Background: the door of a vacuum box turns on two upright pins, each held above and below the door's hinge leaf. This part holds one end of a pin on the side of the box's steel collar.

From the pin's axis, with x running back along the collar and y away from its side:
- Pin: 8 mm diameter; it must not turn or lift out.
- Collar: its side face is at y = -21 mm and its front edge at x = 22 mm. It has M5 threads, 11 mm deep, at x = 31 and 47 mm.
- Door: fills the space in front of x = 22 mm, from y = -16 mm inwards, and must pass freely.
- The door is set parallel to the collar at assembly, by about 0.5 mm.
- Load on one block: up to 200 N down and 141 N sideways.
- Indoors, wiped with alcohol.
- 160 a year.

The pin stands in front of the collar and the screws sit behind its edge, so the block is an arm with a foot. I mill it from 304, which needs no coating.

The foot covers x = 24 to 54 mm, so it starts 2 mm behind the collar's front edge and clears the shut door. The arm is 16 mm wide and lies 8 mm from the shut door's edge. As the door turns, that edge comes no nearer to the pin's axis than 16 mm, and the corners of the nose reach out √(10² + 8²) = 12.8 mm, so the door passes them by 3.2 mm. A 6.5 mm radius joins arm and foot.

The block is 14 mm thick. With 200 N on the pin, 24 mm from the foot, the arm bends with 200 × 24 × 6 / (16 × 14²) = 9 MPa.

Screw holes are 6 mm for M5, which gives 0.5 mm each way to set the door. The foot is 29 mm deep under the heads, so 35 mm cap screws enter the collar by 6 mm.

The pin hole is 8.1 mm. An M5 thread from the nose takes a set screw that locks the pin.

The part in FreeCAD (millimetres):

```python
"""Pivot block."""

import FreeCAD as App
import Part
from FreeCAD import Vector

COLLAR_W = 340
HINGE_Y = 191
KNUCKLE = 16
ROOT_R = 6.5
EYE = KNUCKLE / 2
PIN_HOLE = 8.1
BLOCK_T, BLOCK_NOSE = 14, 10
BLOCK_FOOT, BLOCK_END, BLOCK_SCREWS = 24, 54, (31, 47)
BLOCK_HOLE = 6  # M5, with room to set the door parallel
BLOCK_DROP = HINGE_Y - COLLAR_W / 2
BLOCK_OUTLINE = [(-BLOCK_NOSE, EYE), (-BLOCK_NOSE, -EYE), (BLOCK_FOOT, -EYE),
                 (BLOCK_FOOT, -BLOCK_DROP), (BLOCK_END, -BLOCK_DROP), (BLOCK_END, EYE)]

points = [Vector(x, y, -BLOCK_T / 2) for x, y in BLOCK_OUTLINE]
outline = Part.Face(Part.makePolygon(points + points[:1]))
block = outline.extrude(Vector(0, 0, BLOCK_T))

root = Vector(BLOCK_FOOT, -EYE, 0)
block = block.makeFillet(ROOT_R, [e for e in block.Edges if e.CenterOfMass.isEqual(root, 1e-5)])

holes = [Part.makeCylinder(PIN_HOLE / 2, BLOCK_T, Vector(0, 0, -BLOCK_T / 2))]
for x in BLOCK_SCREWS:
    holes.append(Part.makeCylinder(BLOCK_HOLE / 2, EYE + BLOCK_DROP, Vector(x, EYE, 0), Vector(0, -1, 0)))
# M5, for the set screw
holes.append(Part.makeCylinder(5 / 2, BLOCK_NOSE, Vector(-BLOCK_NOSE, 0, 0), Vector(1, 0, 0)))

result = block.cut(holes).removeSplitter()
Part.show(result)
```
